A linear drive in a robotic hand pushes out a nickel-plated bronze rod, 4.96 mm in diameter. The cap at the front end guides that rod and closes the housing.
- Housing face: x ±4.3, y −6.2 to 4.3 from the rod's axis, in aluminium. On the thumb's two drives it is wider, x ±5.7, and the wall round the motor rises 8.3 mm beside the cap from y 4.4. It is open in the middle: a 6.2 mm bore, and a keyway 3 mm wide that runs down to y −5.2.
- The rod slides 10.3 mm. A flange on its inner end, 5.6 mm across with a key, must be stopped if the control fails, with up to 285 N.
- Retracted, the rod stands 7.8 mm out of the housing, and a rod end sits on its tip. Nothing may reach it.
- The cap must come off for repair.
- Six are used in each hand, 6,000 a year.

One bore does the guiding: 5.0 mm for the 4.96 mm rod, 3.2 mm long. Nothing on the housing locates the outline, so the rod centres the cap: the 1.3 mm screw holes leave 0.05 mm of play all round, and the screws are tightened last, with the rod run out. The 5.6 mm flange cannot pass it, which makes the cap the drive's end stop.

The outline matches the narrower face, 8.6 × 10.5 mm, covers the keyway and leaves 0.1 mm to the motor's wall. Four M1.2 screws in the corners, at x ±3.1, y 3.1 and −5, find metal beside bore and keyway. At the stop the rod pushes nearer to the upper pair: each of these carries 285 × 5 / 8.1 / 2 = 88 N, each lower one 55 N. 88 N make 140 N/mm² in the screw's 0.89 mm core, which steel bears easily. Corner notches 1 mm deep sink their heads, so the front stays flat and 4.6 mm remain to the retracted rod end.

6061 is strong enough and light, but a bare aluminium bore is a poor bearing: the nickel-plated rod would scuff it and wear the guide open. So the cap is phosphor bronze, and its bore is greased when the rod goes in; it weighs 1.7 g, where aluminium would weigh 0.5 g. The rod's side loads are small, so no separate bush is needed in bronze.

The part in FreeCAD (millimetres):

```python
"""Guide cap, phosphor bronze: its greased bore is the rod's bearing."""

import math
import FreeCAD as App
import Part
from FreeCAD import Vector

SNOUT_HALF, SNOUT_BELLY = 4.3, -6.2
CAP_SCREWS = [(x, y) for x in (-3.1, 3.1) for y in (3.1, -5)]
ROD_D = 5
GUIDE_CAP = 3.2
HEAD_SEAT = 1


def oblong(a0, a1, b0, b1, radius, start, end):
    """A block from start to end in z, with its upright edges rounded."""
    block = Part.makeBox(a1 - a0, b1 - b0, end - start, Vector(a0, b0, start))
    upright = [e for e in block.Edges if e.BoundBox.XLength < 1e-4 and e.BoundBox.YLength < 1e-4]
    return block.makeFillet(radius, upright)


def holes(d, centres, start, end):
    return [Part.makeCylinder(d / 2, end - start, Vector(x, y, start)) for x, y in centres]


def head_seats(centres, face, floor):
    """Notches in the corners that sink the M1.2 heads."""
    seats = []
    for x, y in centres:
        a, b = x + math.copysign(1.3, x), y + math.copysign(1.3, y)
        seats.append(oblong(a - 2.5, a + 2.5, b - 2.5, b + 2.5, 1.1, floor, face))
    return seats


cap = oblong(-SNOUT_HALF, SNOUT_HALF, SNOUT_BELLY, SNOUT_HALF, 0.8, 0, GUIDE_CAP)
for tool in (
    head_seats(CAP_SCREWS, GUIDE_CAP, GUIDE_CAP - HEAD_SEAT)
    + holes(ROD_D, [(0, 0)], 0, GUIDE_CAP)
    + holes(1.3, CAP_SCREWS, 0, GUIDE_CAP)
):
    cap = cap.cut(tool)

result = cap.removeSplitter()
Part.show(result)
```
